This part hangs a robot's tilt joint under its turning joint. Datum: centre of the turning output's face; z down, x along the tilt axis.

- Output: 24 mm recess, of which 2 mm depth is yours; six M4 on 44 mm, the first at 30°; a 4 mm pin at x 22. Cables come down a 14 mm way in the middle.
- Tilt reducer: axis at z 66, back at x -47.5, 60 mm square, M4 at ±24. Behind it stand a 30 mm pilot, 2.5 high, and a hub, 7.2 high, whose set screw must be reachable.
- Its motor, behind: 40 mm square, pilot 30 x 2.5, two M4 on 46 mm. Two cables and the earth wires must get there.
- The motor's cover takes an M3 from each side at x -62, z 30.5, in faces 56.4 mm apart. A cable stay takes two M3 in the side where the cables pass, at x -37.5, z 18.5 and x -31, z 15. The earth wires end on an M4 in the leg's back, at z 22.5, 12 mm off the middle on the other side.
- Two 3 mm pins set the encoders: one parallel to the turning axis, at x -24.7 and 24.7 mm off the middle on the earth screw's side; one along x, in the middle at z 98.5.

The tilting case, 65 mm wide, starts 38.5 mm from the tilt axis and swings ±105°; a motor housing swings past from x 31. Load: 100 N down the turning axis, 9 N m turning, 8.3 N m tilting. 400 a year.

Reducer and motor share one axis, so an L does it: a 12.5 mm plate under the output and one leg with the reducer in front and the motor behind. The leg's thickness follows from what meets inside it: hub 7.2, motor pilot 2.5 and 0.3 of air make 10 mm. One 30 mm bore centres both units.

100 N acts 52.5 mm from the leg's middle. Beside the bore 31 x 10 mm remains, so this load bends it with 5250/517 = 10 MPa. Stiffness is what the section is for.

The plate's underside is 53.5 mm above the tilt axis. At 105° the case's near corner rises to 41 mm and clears it. The nose stops at x 28, short of the swinging housing.

Lugs, blends and a thin leg at 400 a year suit investment casting in A356; only the joint faces and bores are milled. A 13 mm hole passes the cables, and a plugged side hole reaches the set screw.

The model, in FreeCAD:

```python
"""Wrist bracket. Here z points up, and the centre of the turning output's face lies at (0, 0, -156.5)."""

import math
import FreeCAD as App
import Part
from FreeCAD import Vector

TILT_Z = -222.5
LEAD_IN = 0.5
SLIP = 0.03
TIGHT = 0.02
TURN_FACE = -156.5
BRACKET_Y, BRACKET_NOSE, BRACKET_X, BRACKET_RING, BRACKET_BOTTOM = 30.5, 28, (-57.5, -47.5), -169, -253
TILT_POD_HALF_WIDTH = 30.5
POD_WALL = 2
TILT_MOTOR = {"pilot": 30, "pcd": 46, "holes": 2}
TURN_UNIT = {"out_pcd": 44, "out_count": 6, "pilot": 24}
DOWEL_IN = 6
OUT_START = 30  # angle of the output's first screw
PILOT_DEPTH, SLEEVE_FLANGE = 3.5, (23.9, 1.5)  # depth of the output's recess; flange of the cable sleeve that fills the rest of it
TILT_UNIT_SCREWS = [(y, TILT_Z + z) for y in (-24, 24) for z in (-24, 24)]
TILT_SET_SCREW = (3, 4, 4.8)
ZERO_PIN = 3  # each rotary axis has a pair of reamed holes that a pin or a gauge lines up, to set its encoder by
TURN_ZERO = (35, 135)
WRIST_SLEEVES = {"turn": (16, 14)}
POD_LUG = (8.5, -192, -183)
TILT_POD_SCREWS = (-62, -187)
TILT_CABLE_WAY = (-14, -185, 13)
BRACKET_STUD = (12, -179)
TILT_STAY_SCREWS = [(-37.5, -175), (-31, -171.5)]
TILT_ZERO_Z = -255
UP = Vector(0, 0, 1)
DOWN = Vector(0, 0, -1)
LEFT = Vector(-1, 0, 0)
BACK = Vector(0, 1, 0)
FORE = Vector(0, -1, 0)


def polar(radius, angle, centre=(0, 0)):
    return centre[0] + radius * math.cos(math.radians(angle)), centre[1] + radius * math.sin(math.radians(angle))


def bolt_circle(diameter, count, start=0, centre=(0, 0)):
    return [polar(diameter / 2, start + 360 * k / count, centre) for k in range(count)]


def at_z(points, z):
    return [(x, y, z) for x, y in points]


def at_y(points, y):
    return [(x, y, z) for x, z in points]


def at_x(points, x):
    return [(x, y, z) for y, z in points]


def outline(corners, y):
    """A polygon in x and z; a corner's third number is its own radius."""
    points = [Vector(c[0], y, c[1]) for c in corners]
    arcs, ends = [], []
    for i, p in enumerate(points):
        r = corners[i][2] if len(corners[i]) > 2 else 0
        if not r:
            ends.append((p, p))
            continue
        before = (points[i - 1] - p).normalize()
        after = (points[(i + 1) % len(points)] - p).normalize()
        half = before.getAngle(after) / 2
        start = p + before * (r / math.tan(half))
        end = p + after * (r / math.tan(half))
        middle = p + (before + after).normalize() * (r / math.sin(half) - r)
        arcs.append((i, Part.Arc(start, middle, end).toShape()))
        ends.append((start, end))
    arcs = dict(arcs)
    edges = []
    for i in range(len(points)):
        if i in arcs:
            edges.append(arcs[i])
        edges.append(Part.LineSegment(ends[i][1], ends[(i + 1) % len(points)][0]).toShape())
    return Part.Face(Part.Wire(edges))


def drill(shape, points, out, diameter, depth):
    """Holes into a face that looks toward out."""
    for p in points:
        shape = shape.cut(Part.makeCylinder(diameter / 2, depth, Vector(*p), -out))
    return shape


def seat(shape, points, out, diameter, depth):
    """Bores with a lead-in."""
    shape = drill(shape, points, out, diameter, depth)
    for p in points:
        shape = shape.cut(Part.makeCone(diameter / 2 + LEAD_IN, diameter / 2, LEAD_IN, Vector(*p), -out))
    return shape


PITCH = {2.5: 0.45, 3: 0.5, 4: 0.7, 5: 0.8, 6: 1, 8: 0.75}  # M8 is a fine thread; this part has none
CLEARANCE = {2.5: 2.9, 3: 3.4, 4: 4.5, 5: 5.5, 6: 6.6, 8: 9}
COUNTERBORE = {2.5: 5, 3: 6, 4: 8, 5: 10, 6: 11}


def tap(shape, points, out, size, depth, blind=True):
    shape = drill(shape, points, out, size, depth)
    if blind:
        shape = drill(shape, points, out, round(size - PITCH[size], 1), depth + 3 * PITCH[size])
    return shape


def clear(shape, points, out, size, depth, sunk=0):
    shape = drill(shape, points, out, CLEARANCE[size], depth)
    if sunk:
        shape = drill(shape, points, out, COUNTERBORE[size], sunk)
    return shape


def bracket_side(y):
    back, front = BRACKET_X
    return outline([(BRACKET_NOSE + 5, TURN_FACE), (-34, TURN_FACE, 20), (back, BRACKET_RING), (back, BRACKET_BOTTOM),
                    (front, BRACKET_BOTTOM),
                    (front, -184, 8), (-12, BRACKET_RING, 20), (BRACKET_NOSE + 5, BRACKET_RING)], y)


def bracket_plan(z):
    """The round nose and the straight sides, open past the back."""
    back, centre = BRACKET_X[0] - 5, BRACKET_NOSE - BRACKET_Y
    a, b = Vector(centre, -BRACKET_Y, z), Vector(centre, BRACKET_Y, z)
    c, d = Vector(back, BRACKET_Y, z), Vector(back, -BRACKET_Y, z)
    return Part.Face(Part.Wire([
        Part.Arc(a, Vector(BRACKET_NOSE, 0, z), b).toShape(),
        Part.LineSegment(b, c).toShape(),
        Part.LineSegment(c, d).toShape(),
        Part.LineSegment(d, a).toShape(),
    ]))


SPIGOT_H = PILOT_DEPTH - SLEEVE_FLANGE[1]
TILT_MOTOR_SCREWS = bolt_circle(TILT_MOTOR["pcd"], TILT_MOTOR["holes"], 45, (0, TILT_Z))
TILT_KEY_WAY = (BRACKET_X[1] - TILT_SET_SCREW[2], BRACKET_Y, TILT_Z)  # a plugged hole, for the set screw of the reducer's input
TILT_POD_Y = TILT_POD_HALF_WIDTH - POD_WALL - 0.3


def bracket_shape():
    back, (reach, low, high) = BRACKET_X[0], POD_LUG
    side_y = BRACKET_Y + 5
    body = bracket_side(-side_y).extrude(Vector(0, 2 * side_y, 0))
    plan = bracket_plan(BRACKET_BOTTOM - 5).extrude(Vector(0, 0, TURN_FACE - BRACKET_BOTTOM + 10))
    body = body.common(plan).removeSplitter()
    bottom_corners = [e for e in body.Edges
                      if abs(e.CenterOfMass.z - BRACKET_BOTTOM) < 0.01 and abs(abs(e.CenterOfMass.y) - BRACKET_Y) < 0.01]
    body = body.makeFillet(7, bottom_corners)
    lugs = [Part.makeBox(7, 10, 6, Vector(back + 1, -5, BRACKET_BOTTOM - 5))]  # lug of the home mark
    for y in (-TILT_POD_Y, TILT_POD_Y - 7):  # lugs of the motor's cover
        lugs.append(Part.makeBox(reach, 7, high - low, Vector(back - reach, y, low)))
    spigot = Part.makeCylinder((TURN_UNIT["pilot"] - SLIP) / 2, SPIGOT_H, Vector(0, 0, TURN_FACE))
    return body.multiFuse(lugs + [spigot]).removeSplitter()


back, front = BRACKET_X
output_screws = bolt_circle(TURN_UNIT["out_pcd"], TURN_UNIT["out_count"], OUT_START)
output_dowel = [polar(TURN_UNIT["out_pcd"] / 2, OUT_START - 180 / TURN_UNIT["out_count"])]

bracket = bracket_shape()
for side in (-1, 1):
    bracket = tap(bracket, at_y([TILT_POD_SCREWS], side * TILT_POD_Y), Vector(0, side, 0), 3, 7, blind=False)
bracket = seat(bracket, [(0, 0, BRACKET_RING)], DOWN, WRIST_SLEEVES["turn"][1], 20)
bracket = clear(bracket, at_z(output_screws, BRACKET_RING - 12), DOWN, 4, 30, sunk=12)
bracket = seat(bracket, at_z(output_dowel, TURN_FACE), UP, 4 - TIGHT, DOWEL_IN)
bracket = seat(bracket, [(back, 0, TILT_Z)], LEFT, TILT_MOTOR["pilot"] + SLIP, front - back)
bracket = tap(bracket, at_x(TILT_MOTOR_SCREWS, back), LEFT, 4, front - back, blind=False)
bracket = tap(bracket, at_x(TILT_UNIT_SCREWS, back), LEFT, 4, front - back, blind=False)
bracket = drill(bracket, at_z([polar(*TURN_ZERO)], TURN_FACE), UP, ZERO_PIN + TIGHT, 22)
bracket = drill(bracket, [(back, 0, TILT_ZERO_Z)], LEFT, ZERO_PIN + TIGHT, front - back)
bracket = drill(bracket, [(back, *TILT_CABLE_WAY[:2])], LEFT, TILT_CABLE_WAY[2], 36)
bracket = tap(bracket, at_x([BRACKET_STUD], back), LEFT, 4, 6.5)
bracket = tap(bracket, at_y(TILT_STAY_SCREWS, -BRACKET_Y), FORE, 3, 6)
bracket = tap(bracket, [TILT_KEY_WAY], BACK, 4, 7.5, blind=False)
bracket = drill(bracket, [TILT_KEY_WAY], BACK, 3.3, BRACKET_Y)

result = bracket.removeSplitter()
Part.show(result)
```
